This part spans two side plates above a feed lane and carries the feed motor and a case magazine. Datum: the motor's shaft axis and its seat; x along the lane, z up.

- Plates: inner faces at y = ±33.5, 5 mm thick, with slots 1.7 mm high centred on z = 10.75, at x = -23 to -13, -3 to 8 and 35 to 45.
- Motor, above the seat: 28 mm can, centred 8 mm off the shaft; ears 35 mm apart and 7 mm wide in line with the can's centre; 9 mm boss. Its angle is free.
- A crank turns underneath: its 13 mm hub from z = -2.2 down, its arm from z = -6.7 down.
- Magazine: stands at z = 11.5 on M3 screws at x = 17.5 and 41.5, y = ±24.5. Its 23 mm wide body passes down from x = 18 on.
- A light sensor looks down at x = -21, y = 0; its screw is 10.5 mm from its eye.
- Leads run along under the rear brim, in a clip on an M3 screw at x = -8, y = 30.4.
- Load: 60 N mm, 3 N.
- 800 a year.

The motor's seat lies 11.5 mm below the magazine's, so a hat section suits both: a sunken floor for the motor and raised brims for the magazine. One 1.5 mm sheet of aluminium 5052-H32 gives it, and stays 0.7 mm above the crank.

The flat floor is 30 × 46 mm. The ears are 42 mm long overall, too long for its 30 mm along the lane, so the motor is turned by 60 degrees. The outer ear then ends 22.7 mm from the middle, just inside the floor's 23 mm. Straight across, at 90 degrees, both ears would end at 21 mm and fit as well. A 9.4 mm hole takes the boss.

The brims run on as two strips from y = 18 outwards, which leaves the magazine's body free between them. Three tabs at each side, with 1 mm lead-ins, enter the plates' slots. A horn at the floor's left end carries the sensor.

Holes close to the bends are drilled after folding, so that they stay round.

The model, in CadQuery:

```python
"""Bridge."""

from math import copysign
import cadquery as cq

PLATE, SHEET = 5, 1.5
GAP = 67  # between the side plates
INNER, OUTER = GAP / 2, GAP / 2 + PLATE
PLAY = 0.2
TAB_LEAD = 1
M3_CLEAR = 3.4
CAN_OFFSET = 8
EAR_PITCH = 35
CAN_HOLE = 9.4
CRANK_X = 40.5
FEED_FLANGE_Z = 205
FEED_YAW = 60
BRIDGE_X, BRIDGE_FLOOR_Y, BRIDGE_TOP_Z = (18, 48), 23, 216.5
BRIDGE_TABS = [(18, 27), (38, 48), (76, 85)]
BRIDGE_HORN = [(18, 10, 0), (15, 11.5, 2), (10, 20, 6), (-1.5, 21.5, 1.5), (4.5, 1, 10), (16, -6, 3), (18, -6, 0)]
STRIP_Y, STRIP_END, STRIP_SLOT = 18, 88, ((11, 26.5), 8, 3)
HOME_SENSOR_AT = (12.5, 7.8)
SADDLE_AT = (32.5, 30.4)
FOOT_SCREWS = [(58, 24.5), (82, 24.5)]
FEED_FRAME = cq.Location((CRANK_X, 0, FEED_FLANGE_Z), (0, 0, 1), FEED_YAW)
EARS = [(side * EAR_PITCH / 2, CAN_OFFSET) for side in (-1, 1)]


def outline(corners):
    """A face through corners (x, y) or (x, y, radius)."""
    points = [c[:2] for c in corners]
    sketch = cq.Sketch().polygon([*points, points[0]])
    for x, y, *radius in corners:
        if radius and radius[0]:
            sketch.reset().vertices(cq.selectors.NearestToPointSelector((x, y, 0))).fillet(radius[0])
    return sketch.reset()


def tenon(start, end, root, tip):
    """The corners of a tab that reaches along y into a slot, with a lead-in."""
    across, along = copysign(TAB_LEAD, end - start), copysign(TAB_LEAD, tip - root)
    return [(start, root), (start, tip - along), (start + across, tip), (end - across, tip), (end, tip - along), (end, root)]


def flange(z, corners):
    return cq.Workplane("XY", origin=(0, 0, z)).placeSketch(outline(corners)).extrude(SHEET)


def drill(z, points, diameter):
    """Pins for holes through the sheet that lies on z."""
    return cq.Workplane("XY", origin=(0, 0, z)).pushPoints(points).circle(diameter / 2).extrude(SHEET)


FEED_EARS = [(FEED_FRAME * cq.Location((x, y, 0))).toTuple()[0][:2] for x, y in EARS]
FEET_SCREWS = [(x, side * y) for side in (-1, 1) for x, y in FOOT_SCREWS]


def make_bridge():
    """A hat section: the motor sits on its floor, the magazine on the strips of its brims.

    The motor's shaft is at x = 40.5, y = 0; z = 0 is the floor's underside, 1.5 below the motor's seat.
    """
    (left, right), rise = BRIDGE_X, BRIDGE_TOP_Z - FEED_FLANGE_Z
    brim_y, edge = BRIDGE_FLOOR_Y + 3 * SHEET, INNER - PLAY
    tabs = [corner for x0, x1 in reversed(BRIDGE_TABS) for corner in tenon(x1, x0, edge, OUTER)]
    strip = [(right + SHEET, brim_y), (right + SHEET, STRIP_Y, 1), (STRIP_END, STRIP_Y, 1), (STRIP_END, edge), *tabs]
    tail = [(0, edge, 7), (0, STRIP_Y, 7), (left - SHEET, STRIP_Y, 1), (left - SHEET, brim_y)]

    # half of the hat section, from the middle of the floor to the edge of the brim
    hat = (
        cq.Workplane("YZ", origin=(left, 0, 0))
        .moveTo(0, 0)
        .lineTo(BRIDGE_FLOOR_Y, 0)
        .tangentArcPoint((BRIDGE_FLOOR_Y + 2 * SHEET, 2 * SHEET), relative=False)
        .lineTo(BRIDGE_FLOOR_Y + 2 * SHEET, rise - SHEET)
        .tangentArcPoint((brim_y, rise), relative=False)
        .lineTo(edge, rise)
        .lineTo(edge, rise + SHEET)
        .lineTo(brim_y, rise + SHEET)
        .tangentArcPoint((BRIDGE_FLOOR_Y + SHEET, rise - SHEET), relative=False)
        .lineTo(BRIDGE_FLOOR_Y + SHEET, 2 * SHEET)
        .tangentArcPoint((BRIDGE_FLOOR_Y, SHEET), relative=False)
        .lineTo(0, SHEET)
        .close()
        .extrude(right - left)
        .mirror("XZ", union=True)
    )
    slot = (
        cq.Workplane("XY", origin=(0, 0, rise))
        .center(*STRIP_SLOT[0])
        .slot2D(*STRIP_SLOT[1:])
        .extrude(SHEET)
    )
    return (
        hat.union(flange(0, BRIDGE_HORN))
        .union(flange(rise, strip + tail))
        .union(flange(rise, [(x, -y, *r) for x, y, *r in strip[:-1] + [(left, brim_y)]]))
        .cut(slot)
        .cut(drill(0, [(CRANK_X, 0)], CAN_HOLE))
        .cut(drill(0, [*FEED_EARS, HOME_SENSOR_AT], M3_CLEAR))
        .cut(drill(rise, [*FEET_SCREWS, SADDLE_AT], M3_CLEAR))
    )


result = make_bridge()
```
